A robot arm is taught by hand with three rubber keys on a block beside its tool. This part covers the keys' mat and holds it down.

- The block's face is 38 × 28 mm, with square corners; take its centre as datum, x along the long side.
- The keys are 8.5 mm in diameter, at (0, 5.5), (−8.4, −4.5) and (8.4, −4.5). They rise 3.7 mm above the face and must stay easy to press.
- The mat's edge stands 0.2 mm proud of the face and must be pressed flush all round, as it is the seal.
- Four M2 threads, 5 mm deep, lie at x = ±15.7 and y = ±11. The screws are M2 × 5 cap screws.
- Hands grip the block, so no sharp edges.
- Coolant mist and wiping down; 500 a year.

The keys rise 3.7 mm, so a 3 mm plate leaves them 0.7 mm proud: easy to find and to press. Nothing guards them, so a hand that grips the block can press one by accident, and the software must not start the arm on a single press. The plate covers the 38 × 28 mm face up to its own rounded corners and presses the mat flush all round. The block's square corners stand out 0.8 mm past the plate's, sharp under a hand, and no shape of plate blunts the edges behind them. So I ask the block's designer to round the four edges that run back from these corners to 2 mm, like the plate's. The model below holds only the plate: this rounding is for the block's designer to make, and the guard against a single press for the software's. Until both are made, the corners stay sharp and a stray press can start the arm.

I mill it from acetal. It stands coolant and wiping, needs no paint, and at 500 a year a mould isn't worth its price for so plain a shape. Two set-ups are enough.

The key holes are 9 mm, which gives 0.25 mm all round, so a key doesn't rub if the plate is centred on the keys before its screws are tightened. The 3.8 mm screw heads leave it 0.1 mm of play to each side in their counterbores, and the mat has 0.2 mm in its seat: 0.3 mm together, more than the gap. At least 4 mm of plate remains between the key holes. The screw heads sit in 4 mm counterbores, 1.5 mm deep. That leaves 1.5 mm of plastic under each head and 3.5 mm of screw for the thread. The price is that the 2 mm heads stand 0.5 mm proud. The front edge is rounded to 1 mm and the corners to 2 mm, for the hand.

The part in CadQuery (millimetres):

```python
"""Button plate."""

import cadquery as cq

CLEAR = {2: 2.4, 2.5: 2.7, 3: 3.4, 4: 4.5, 5: 5.5, 6: 6.6, 8: 9}
HEAD = {2: 3.8, 2.5: 4.5, 3: 5.5, 4: 7, 5: 8.5, 6: 10}
BLOCK_HALF = 19
BLOCK_TOP = 22
BLOCK_BOTTOM = -6
PANEL, PANEL_EDGE, PANEL_SCREWS, PANEL_SINK = 3, 1, (31.4, 22), 1.5
BUTTON = 8.5
BUTTONS = ((0, 5.5), (-8.4, -4.5), (8.4, -4.5))

plate = (
    cq.Workplane("XY")
    .rect(2 * BLOCK_HALF, BLOCK_TOP - BLOCK_BOTTOM)
    .extrude(PANEL)
    .edges("|Z")
    .fillet(2)
    .faces(">Z")
    .edges()
    .fillet(PANEL_EDGE)
    .faces(">Z")
    .workplane(origin=(0, 0, PANEL))
    .pushPoints(BUTTONS)
    .hole(BUTTON + 0.5)
    .rarray(*PANEL_SCREWS, 2, 2)
    .cboreHole(CLEAR[2], HEAD[2] + 0.2, PANEL_SINK)
)

result = plate
```
